- Job: shut a server's liquid inlet when the server leaves its rack, and pass 1.4 l/min, below 1.5 m/s, when it is docked.
- Datum: end face of the plug that it slides in, depths counted inward.
- Plug bore: 10 mm to a depth of 5 mm, a lead to 12 mm, then 13 mm. From a step at 18 mm deep it is 15 mm.
- Behind the plug, the port's drilled floor is 53 mm deep at its 18.5 mm rim, and deepens by 0.3 mm for each millimetre less diameter.
- Shut, the poppet is flush with the datum. A stem in the rack pushes it in by 12 mm, at most 13.5 mm. The stem is 9.9 mm for 2 mm at its tip, then tapers to 4 mm over the next 2 mm, so that liquid passes round it.
- Spring: 12 mm outside, 45 mm free, 2.57 N/mm. It stands on the floor 54.95 mm deep and must shut the poppet with at least 25 N.
- Seal: O-ring 7.5 x 1.5 mm.
- Fluid: insulating, 48 °C.
- Number: 2,000 a year.

The poppet has two diameters: a 14.9 mm skirt that slides in the 15 mm bore, and a 9.9 mm head that closes the 10 mm one. The head is 18 mm long, so the skirt meets the plug's step just as the face comes flush.

Overall length is 40.5 mm. Pushed in by the full 13.5 mm, the skirt ends 54 mm deep and still clears the port's floor by about 0.3 mm.

A recess 12.5 mm wide and 20.5 mm deep takes the spring. Shut, the spring is 34.95 mm long and gives 26 N.

The ring sits in a groove 2 mm wide with a 7.5 mm root, centred 2.5 mm behind the face, and is squeezed 17%. Liquid enters through a 5 mm cross hole behind it and leaves by a 6.5 mm axial bore. The bore is tighter than the cross hole's two mouths together: 1.4 l/min through 33 mm² is 0.7 m/s.

It is turned from stainless 304 bar, and the cross hole is drilled.

The model, in FreeCAD:

```python
"""Liquid poppet.

z = 0 is the skirt's inner end and z points outward, against the brief's depths.
The face at z = 40.5 is flush with the brief's datum when the poppet is shut.
"""

import FreeCAD as App
import Part
from FreeCAD import Vector

LIQUID = dict(seat=10, guide=15, bore=6.5, port=5, spring=12)
PORT_DEPTH = 15
NOSE_END = 38
SEAT_L = 5
STEP = 20
STROKE = 12
SPARE = 0.5
POPPET_L, SKIRT_L, SKIRT_DEPTH = NOSE_END - STROKE + PORT_DEPTH - SPARE, STEP - STROKE + PORT_DEPTH - SPARE, 20.5
POPPET_GLAND = 1.25
POPPET_GROOVE = 2
CROSS_AT = 12


def turned(profile):
    """A body of revolution about z, from (diameter, z) corners."""
    points = [Vector(d / 2, 0, z) for d, z in profile]
    face = Part.Face(Part.makePolygon(points + points[:1]))
    return face.revolve(Vector(0, 0, 0), Vector(0, 0, 1), 360)


POPPET_RING_AT = POPPET_L - SEAT_L / 2


def poppet_outside(size):
    skirt, head = size["guide"] - 0.1, size["seat"] - 0.1
    return [(skirt - 0.6, 0), (skirt, 0.3), (skirt, SKIRT_L), (head, SKIRT_L), (head, POPPET_L)]


size = LIQUID

root, recess = size["seat"] - 2 * POPPET_GLAND, size["spring"] + 0.5
low, high = POPPET_RING_AT - POPPET_GROOVE / 2, POPPET_RING_AT + POPPET_GROOVE / 2

groove = turned([(root, low), (size["seat"], low), (size["seat"], high), (root, high)])
spring_recess = Part.makeCylinder(recess / 2, SKIRT_DEPTH)
bore = Part.makeCylinder(size["bore"] / 2, POPPET_L - SEAT_L - 1)
cross_port = Part.makeCylinder(
    size["port"] / 2,
    size["seat"],
    Vector(0, -size["seat"] / 2, POPPET_L - CROSS_AT),
    Vector(0, 1, 0),
)

result = (
    turned([(0, 0), *poppet_outside(size), (0, POPPET_L)])
    .cut(groove)
    .cut(spring_recess)
    .cut(bore)
    .cut(cross_port)
)
Part.show(result)
```
